- The surface that holds dishes on a delivery robot, 10 kg on each. Four in each robot, 6,000 a year.
- Datum: tray centre, underside, mm.
- It stands between two columns whose faces are 406 apart in y. Guests reach in from both x sides.
- Below it is a metal carrier, 424 x 398 x 3, flush with the underside. Screws of 2.9 mm come up through it at (±175, ±152), (±175, ±50) and (±55, ±50).
- Four M4 screws at (±45, ±167) go down from above and clamp the carrier to the robot. Silicone plugs of 12.5 mm close their holes.
- A silicone mat, 381 x 355 x 1.5, lies on top.
- Each x side glows: an LED strip, 150 x 7 x 2, behind a lens up to 200 long.
- A connector in the carrier at (0, -180) feeds both strips. Its body, 18 x 12, reaches up to z = 8, and 3 mm leads run from it to the strips along the tray's edge.
- Hot dishes, soup, wet wiping. Braking from 1.2 m/s.

Soup must not get inside, so the top is closed. Each M4 screw stands in a tube of its own under a plug, and its head clamps the metal carrier, not the plastic.

The tray is moulded in ABS, 430 x 404 mm with 2.5 mm walls, which leaves 1 mm to each column. Five ribs each way stand on the carrier and pass the 10 kg to it, so the skin spans only short fields. They are 1.5 mm thick where they meet the skin, about 60% of its 2.5 mm, to limit sink marks above.

The mat lies in a recess 1.5 mm deep and ends flush, so a serving tray doesn't catch on its edge. Lips stop dishes when the robot brakes: they stand 12 mm above the mat toward the columns, and 6 mm at the sides, where hands reach over. They fall away toward the corners, so they hold dishes, not liquid.

Two more ribs carry the LED strips, facing the lens openings in the side walls. The gate lies under the mat.

The model, in build123d:

```python
"""Tray. Each mounting screw stands in a tube of its own under a silicone cap, so that the top is closed."""

from math import radians, tan
from build123d import *

LEFT = 1
RIGHT = -1
SIDES = (LEFT, RIGHT)
UP = (0, 0, 1)
DOWN = (0, 0, -1)
DRAFT = 1
GATE_D = 5.5
TRAY_W = 430
TRAY_L = 404
TRAY_R = 56
TRAY_T = 13
TRAY_WALL = 2.5
SIDE_LIP, END_LIP, LIP_D = (72, 112, 19), (84, 122, 25), 20  # half length at the top and at the foot, height
LENS = ((100, 0), (86, 8.5, 30), (52, 11.5, 120))
MAT_IN = 24
MAT_T = 1.5
CARRIER_T = 3
CUP_D, CAP_D, STRIP_X, STRIP_L, RIB_T, RIB_DRAFT = 12.5, 14, 205, 150, 1.3, 0.5


def slope(angle):
    return tan(radians(angle))


def grid(dx, dy, x=0, y=0):
    return [(x + i * dx / 2, y + j * dy / 2) for j in (-1, 1) for i in (1, -1)]


def pairs(*points):
    return [(s * x, *rest) for x, *rest in points for s in SIDES]


def toward(point, way):
    """A place whose z axis points that way."""
    return Location(Plane(point, z_dir=way))


def on(z, points, way=UP):
    return [toward((x, y, z), way) for x, y in points]


TRAY_MOUNTS = grid(90, TRAY_L - 70)
TRAY_BOSSES = [*grid(350, 304), *grid(350, 100), *grid(110, 100)]


def at_x(x):
    return Plane.YZ.offset(x)


def at_y(y):
    return Plane.XZ.offset(-y)


def at_z(z):
    return Plane.XY.offset(z)


def outline(plane, corners):
    """A face on that plane through corners (u, v) or (u, v, radius)."""
    with BuildSketch() as sketch:
        Polygon(*[c[:2] for c in corners], align=None)
        for u, v, r in (c for c in corners if len(c) > 2 and c[2]):
            fillet(sketch.vertices().sort_by_distance((u, v, 0))[0], r)
    return plane * sketch.face()


def both(half):
    """The corners of one half, and their mirror images."""
    return [*half, *[(-c[0], *c[1:]) for c in half[::-1]]]


def pane(plane, w, h, r, u=0, v=0):
    return outline(plane, [(u + i * w / 2, v + j * h / 2, r) for i, j in ((1, -1), (1, 1), (-1, 1), (-1, -1))])


def ruled(sections):
    return Solid.make_loft([s.outer_wire() for s in sections], ruled=True)


def block(x0, x1, y0, y1, z0, z1):
    return Solid.make_box(abs(x1 - x0), abs(y1 - y0), abs(z1 - z0), Plane((min(x0, x1), min(y0, y1), min(z0, z1))))


def across(corners, reach=300):
    """A side profile drawn right across the robot."""
    return Solid.extrude(outline(at_x(-reach), corners), (2 * reach, 0, 0))


def peg(place, d, length, draft=DRAFT):
    """A round boss or core that is d wide at its place, and grows along that place's z axis."""
    if not draft:
        return Solid.make_cylinder(d / 2, length, Plane(place))
    return Solid.make_cone(d / 2, d / 2 + length * slope(draft), length, Plane(place))


def turned(*corners):
    """A body of revolution about z through (radius, z) corners."""
    return Solid.revolve(outline(Plane.XZ, corners), 360, Axis.Z)


def dimple(place):
    """Where a sprue is drilled off a hidden face."""
    return place * turned((0, 1), (GATE_D / 2, 1), (GATE_D / 2, 0), (0, -GATE_D / 2 / slope(59)))


def lip(size, reach, sink):
    """A raised lip on the edge that lies at y = reach, ramping down toward the middle."""
    top, foot, high = size
    low = TRAY_T - 1.5 - sink
    face = outline(at_y(reach + 5), both([(foot + 6 - sink / 3, 6), (foot + 6 - sink / 3, low), (top - sink / 4, high - sink, 50 - sink)]))
    ramp = [(reach + 5, 5), (reach + 5, high + 1), (reach - 6 + 0.3 * sink - 1, high + 1), (reach - 6 + 0.3 * sink, high - sink), (reach - LIP_D + 0.5 * sink, low), (reach - LIP_D + 0.5 * sink, 5)]
    return Solid.extrude(face, (0, -40, 0)) & across(ramp)


def tray_body(sink):
    with BuildPart() as body:
        add(block(-300, 300, -300, 300, -sink, TRAY_T - sink))
        add([Rot(0, 0, angle) * lip(*(END_LIP, TRAY_L / 2) if angle % 180 == 0 else (SIDE_LIP, TRAY_W / 2), sink) for angle in (0, 90, 180, 270)])
        add(ruled([pane(at_z(z), TRAY_W - 2 * inset, TRAY_L - 2 * inset, TRAY_R - inset) for z, inset in ((-3, sink - 0.1), (30, sink + 0.7))]), mode=Mode.INTERSECT)
        add(ruled([pane(at_z(z - sink), TRAY_W - 2 * inset, TRAY_L - 2 * inset, TRAY_R - inset) for z, inset in ((TRAY_T - MAT_T, MAT_IN - sink / 2), (TRAY_T + 0.5, MAT_IN - 1 - sink / 2))]), mode=Mode.SUBTRACT)
    return body.part


def lens_body(x0, x1, more, draft=0):
    rows = ((x0, more, 0), (x1, more - draft, draft))
    return ruled([outline(at_x(x), both([(LENS[0][0] + 2 * grow, foot), *((y + grow / 2, z + grow, r) for y, z, r in LENS[1:])])) for x, grow, foot in rows])


TRAY_GATE = Pos(0, 0, TRAY_T - MAT_T)
drilled = True

ceiling = TRAY_T - MAT_T - TRAY_WALL
with BuildPart() as tray:
    add(tray_body(0))
    add(tray_body(TRAY_WALL), mode=Mode.SUBTRACT)
    with BuildSketch(at_z(CARRIER_T)):  # ribs
        with Locations(*[(0, y) for y in (-130, -80, 0, 80, 130)]):
            Rectangle(TRAY_W - 70, 1.3)
        with Locations(*[(x, 0) for x in (-150, -100, 0, 100, 150)]):
            Rectangle(1.3, TRAY_L - 110)
    extrude(amount=ceiling - CARRIER_T + 0.5, taper=-DRAFT)
    with BuildSketch(at_z(CARRIER_T)):  # the ribs that carry the LED strips, facing the lenses
        with Locations(*pairs((STRIP_X - RIB_T / 2, 0))):
            Rectangle(RIB_T, STRIP_L)
    add(extrude(amount=SIDE_LIP[2], taper=-RIB_DRAFT, mode=Mode.PRIVATE).intersect(tray_body(TRAY_WALL / 2)))
    add([peg(place, d, ceiling - CARRIER_T + 0.5) for d, points in ((6.4, TRAY_BOSSES), (CUP_D + 3.2, TRAY_MOUNTS)) for place in on(CARRIER_T, points)])
    with Locations(*on(CARRIER_T, TRAY_BOSSES, DOWN)):
        Hole(1.15, 7)
    add([peg(place, CUP_D, TRAY_T) for place in on(CARRIER_T, TRAY_MOUNTS)], mode=Mode.SUBTRACT)
    with Locations(*on(TRAY_T - MAT_T, TRAY_MOUNTS)):
        Hole(CAP_D / 2, 1)
    add([lens_body(side * (TRAY_W / 2 - 4), side * (TRAY_W / 2 + 1), 0) for side in SIDES], mode=Mode.SUBTRACT)
    if drilled:
        add(dimple(TRAY_GATE), mode=Mode.SUBTRACT)

result = tray.part
```
